- Job: hold a rigid air tube above the back of a glove, so that the bellows on its end can push and pull on the bone beneath.
- Datum: the cloth's surface. The tube's axis runs 12 mm above it.
- The tube has two round lands of 13.6 mm diameter, centred 21 mm apart, each with a flat 6.25 mm below the axis. It slides in lengthwise after this part is on the glove, and must not turn.
- Soft collars of 15.6 mm diameter press inward on the part from both ends; their faces are 21.8 mm apart. On two parts in five, one end has a rigid 15 mm flange instead, and a soft ring of 16 mm diameter, 2.2 mm long, sits just inside that support.
- A soft pad lies over the part and is sewn to the cloth along two lines 13.5 mm apart. It needs something to key into.
- Load: up to 25 N along the axis, either way, possibly all at one end.
- Worn against sweaty hands.
- 100,000 a year.

The tube needs two supports 21 mm apart and a flat footing, which is a U of strip. I stamp it from 1 mm quarter-hard 304 in a progressive die, which 100,000 a year pay for, and tumble it because soft collars rub on its edges.

Each leg ends in a closed eye with a 13.8 mm hole, 0.2 mm over the land. A flat across the bottom of the hole, 6.35 mm below the axis, stops the tube turning. The eye is 17.2 mm outside, so the collar's 15.6 mm rim has steel to bear on.

The foot is 10 mm wide and stays between the stitch lines. A slot of 14 by 3.6 mm takes the pad's key. With 25 N on one eye the foot sees 25 × 11.5 = 288 N mm. Across the slot 6.4 mm of width remains, so the stress is about 270 MPa, roughly half the strip's yield. The bends have a 1 mm inside radius.

The part in build123d (millimetres):

```python
"""Short clip."""

import math
from build123d import *

STAND = 12              # chain's axis over the fabric
CLIP_T, CLIP_BEND, CLIP_W = 1.0, 1.0, 10
CLIP_EYE, CLIP_HOLE, CLIP_SLOT = 17.2, 13.8, 3.6
EYE_FLAT = 0.55      # at the bottom of each eye and under each link: no link turns and winds up its bellows
SPAN = {"Long": 27, "Short": 21, "Stub": 12, "Single": 6.5}     # from one bellows to the next
FOOT = {"Single": 9, "Tip": 13}      # of the clips that have one eye


def clip_slot(size):
    """The middle of the opening in a clip's foot, and the distance between the centres of its ends."""
    start, end = CLIP_T / 2 + CLIP_BEND + 2, FOOT[size] - 1.9 if size in FOOT else SPAN[size] - CLIP_T / 2 - CLIP_BEND - 2
    return (start + end) / 2, round(end - start - CLIP_SLOT, 1)


def slot_plan(size, play=0.0):
    middle, run = clip_slot(size)
    with BuildSketch() as plan:
        with Locations((middle, 0)):
            SlotCenterToCenter(run, CLIP_SLOT - 2 * play) if run else Circle(CLIP_SLOT / 2 - play)
    return plan.sketch


def clip_eye():
    """A leg above its bend, across and up: it widens into a closed eye."""
    half, outer, low = CLIP_W / 2, CLIP_EYE / 2, CLIP_T + CLIP_BEND
    tangent = math.atan2(half, STAND - low) + math.acos(outer / math.hypot(half, STAND - low))
    y, z = outer * math.sin(tangent), STAND - outer * math.cos(tangent)
    with BuildSketch() as leg:
        Polygon((-half, low), (half, low), (y, z), (-y, z), align=None)
        with Locations((0, STAND)):
            Circle(outer)
            Circle(CLIP_HOLE / 2, mode=Mode.SUBTRACT)
        with Locations((0, STAND - CLIP_HOLE / 2)):
            Rectangle(CLIP_W, 2 * EYE_FLAT)
    return leg.sketch


size = "Short"

half, low, eye, slot = CLIP_T / 2, CLIP_T + CLIP_BEND, clip_eye(), slot_plan(size)
legs = [(0, 1)] if size in FOOT else [(0, 1), (SPAN[size], -1)]
reach = FOOT[size] if size in FOOT else SPAN[size] / 2
with BuildPart() as part:
    for x, sign in legs:
        with BuildSketch(Plane((x, 0, 0), x_dir=(sign, 0, 0), z_dir=(0, -sign, 0))) as side:
            Polygon((-half, 0), (reach, 0), (reach, CLIP_T), (half, CLIP_T), (half, low + 1), (-half, low + 1), align=None)
            for corner, radius in (((half, CLIP_T), CLIP_BEND), ((-half, 0), low)):
                fillet(side.vertices().sort_by_distance(corner)[0], radius)
        extrude(amount=CLIP_W / 2, both=True)
        extrude(Plane.YZ.offset(x) * eye, half, both=True)
    extrude(slot, CLIP_T, mode=Mode.SUBTRACT)
    if size in FOOT:
        fillet(part.edges().filter_by(Axis.Z).group_by(Axis.X)[-1], CLIP_T)

result = part.part
```
